- Holds a spring plunger with a suction cup at the end of a robot's tool tube.
- Datum: the cup's axis, upright, at the height of the tube's axis; mm.
- Tube: stainless, 12 outside, level. It comes from one side and ends 8 from the cup's axis.
- Plunger: M10 x 1 thread from 11 above the datum to 16 below it, with a 15 hexagon on top of the thread.
- Cup: 25 across. It works close to the walls of totes, so on the sides away from the tube the holder must not stand out past it.
- Load: a 0.5 kg carton, swung so that it pulls sideways with 6 N about 125 below the datum.
- The cup's direction is set once, by turning the holder on the tube.
- 1,000 a year.

Two holes have to cross at right angles in a light block at the end of a long arm. I mill it from 6061-T6 bar.

The block is 22 mm high, so the plunger's hexagon lands on its top face and the M10 x 1 thread runs through its whole height. Round the plunger it has an 11 mm radius, which stays inside the cup's 12.5 mm. A tail, 20 mm wide at its end, takes the tube in a 12.1 mm socket, 16 mm deep. That leaves 3 mm of metal between the socket and the plunger's thread, and nearly 4 mm at its sides.

The carton twists the holder on the tube with 6 N × 125 mm = 0.75 N m. One M5 set screw from below, pressing with an estimated 1.5 kN, holds about 2.7 N m by friction. It also lets the cup be set upright before it is tightened.

The part in build123d (millimetres):

```python
"""Cup holder, drawn upside down: +Z points down, toward the cup."""

import math
from collections import namedtuple
from build123d import *

def polar(r, angle, about=(0, 0)):
    return (about[0] + r * math.cos(math.radians(angle)), about[1] + r * math.sin(math.radians(angle)))


def tap_drill(d, pitch):
    return round(d - pitch, 1)


Cut = namedtuple("Cut", "kind side top bottom where d extra", defaults=(0, 0))
CENTRE = [(0, 0)]
DRAFT = 1.5
LEAD_IN = 0.5
SEAL_LEAD, SEAL_ANGLE = 2.5, 20  # the cone that eases an O-ring or a lip seal into its bore, ISO 3601-2
DRILL_POINT = 140
PITCH = {3: 0.5, 4: 0.7, 5: 0.8, 6: 1, 8: 1.25, 10: 1.5, 12: 1.75, 16: 2}
TUBE_D = 12
TUBE_END = 95
CUP_Y = 103
CUP_HOLDER, CUP_HOLDER_T = [(0, 0, 11), (-7, -21, 3), (7, -21, 3)], 22
CUP_HOLDER_CUTS = {
    "plunger thread": Cut("tap", "+Z", CUP_HOLDER_T / 2, -CUP_HOLDER_T / 2 - 2, CENTRE, 10, 1),
    "tube seat": Cut("flat", "-Y", -24, TUBE_END - CUP_Y, CENTRE, TUBE_D + 0.1),
    "set screw": Cut("tap", "+Z", CUP_HOLDER_T / 2, 3, [(0, -16)], 5),
}


def spot(axis, level, u=0, v=0):
    """The point at level along an axis, with u and v along the two others."""
    point = [u, v]
    point.insert("XYZ".index(axis[-1]), level)
    return Vector(*point)


def way(side):
    return spot(side, -1 if side[0] == "-" else 1)


def seat(side, level, u=0, v=0):
    """A place whose z points to that side."""
    return Plane(spot(side, level, u, v), x_dir=(0, 1, 0) if side[-1] == "X" else (1, 0, 0), z_dir=way(side)).location


def tangents(circles, grow=0):
    """For each circle of an outline: where the outline meets it, the middle of its arc, where it leaves, and its radius."""
    pairs = zip(circles, circles[1:] + circles[:1])
    normals = [math.degrees(math.atan2(b[1] - a[1], b[0] - a[0]) - math.acos((a[2] - b[2]) / math.dist(a[:2], b[:2]))) for a, b in pairs]
    arcs = []
    for (u, v, r), before, after in zip(circles, normals[-1:] + normals, normals):
        sweep = (after - before) % 360 if r >= 0 else -((before - after) % 360)
        arcs.append((*(polar(r + grow, before + sweep * k, (u, v)) for k in (0, 0.5, 1)), r + grow))
    return arcs


def outline(axis, level, circles, grow=0):
    """The sketch of an outline, square to an axis."""
    if len(circles) == 1:
        return Face(Wire.make_circle(circles[0][2] + grow, Plane(seat(axis[-1], level, *circles[0][:2]))))
    arcs, edges = tangents(circles, grow), []
    for (start, middle, end, r), following in zip(arcs, arcs[1:] + arcs[:1]):
        if r:
            edges.append(Edge.make_three_point_arc(*(spot(axis, level, *p) for p in (start, middle, end))))
        edges.append(Edge.make_line(spot(axis, level, *end), spot(axis, level, *following[0])))
    return Face(Wire(edges))


def slab(axis, start, end, circles, mode=Mode.ADD):
    """Extrudes an outline along an axis."""
    extrude(outline(axis, start, circles), abs(end - start), dir=spot(axis, end - start).normalized(), mode=mode)


def half_section(points):
    return Face(Wire.make_polygon([(r, 0, z) for r, z in points]))


def drafted(axis, start, end, circles, parting=0, edges=(0, 0), draft=DRAFT):
    """A cast or moulded body: the outline holds at the parting and narrows away from it; edges rounds its two ends."""
    widest = min(max(parting, min(start, end)), max(start, end))
    levels = list(dict.fromkeys((start, widest, end)))
    solid = Solid.make_loft([outline(axis, z, circles, -abs(z - widest) * math.tan(math.radians(draft))).outer_wire() for z in levels], ruled=True)
    for level, radius in zip((start, end), edges):
        if radius:
            rim = min(solid.faces(), key=lambda f: abs(f.center().dot(way(axis)) - level))
            solid = solid.fillet(radius, rim.edges())
    return solid


def hole_profile(cut):
    """Half section of a bored, drilled, reamed or tapped hole, down from its mouth."""
    r, depth, cone = cut.d / 2, abs(cut.top - cut.bottom), 1 / math.tan(math.radians(DRILL_POINT / 2))
    if cut.kind == "ring":
        return [(cut.extra / 2, 0), (r, 0), (r, -depth), (cut.extra / 2, -depth)]
    bevel = LEAD_IN if cut.kind == "fit" else cut.extra / 2 - r if cut.kind == "drill" else 0
    mouth = [(0, 0), (r + bevel, 0), (r, -bevel)] if bevel > 0 else [(0, 0), (r, 0)]
    if cut.kind == "seal":
        mouth = [(0, 0), (r + SEAL_LEAD * math.tan(math.radians(SEAL_ANGLE)), 0), (r, -SEAL_LEAD)]
    if cut.kind in ("tap", "ream"):
        pitch = cut.kind == "tap" and (cut.extra or PITCH[cut.d])
        core, under = (tap_drill(cut.d, pitch) / 2, 2 * pitch) if pitch else (round(cut.d - 0.2, 1) / 2, 1)
        return mouth + [(r, -depth), (core, -depth), (core, -depth - under), (0, -depth - under - core * cone)]
    return mouth + [(r, -depth), (0, -depth - r * cone * (cut.kind == "drill"))]


def machine(cuts):
    """Takes the machined features off the piece, one after another."""
    for cut in cuts.values():
        if cut.kind in ("face", "pocket"):
            slab(cut.side, cut.top, cut.bottom, cut.where, Mode.SUBTRACT)
        elif cut.kind == "notch":
            add(drafted(cut.side, cut.top, cut.bottom, [(*end, abs(cut.top - cut.bottom) + 0.05) for end in cut.where], cut.top, draft=45), mode=Mode.SUBTRACT)
        else:
            tool = Solid.revolve(half_section(hole_profile(cut)), 360, Axis.Z)
            with Locations([seat(cut.side, cut.top, *place) for place in cut.where]):
                add(tool, mode=Mode.SUBTRACT)


with BuildPart() as holder:
    slab("Z", -CUP_HOLDER_T / 2, CUP_HOLDER_T / 2, CUP_HOLDER)
    machine(CUP_HOLDER_CUTS)

result = holder.part
```
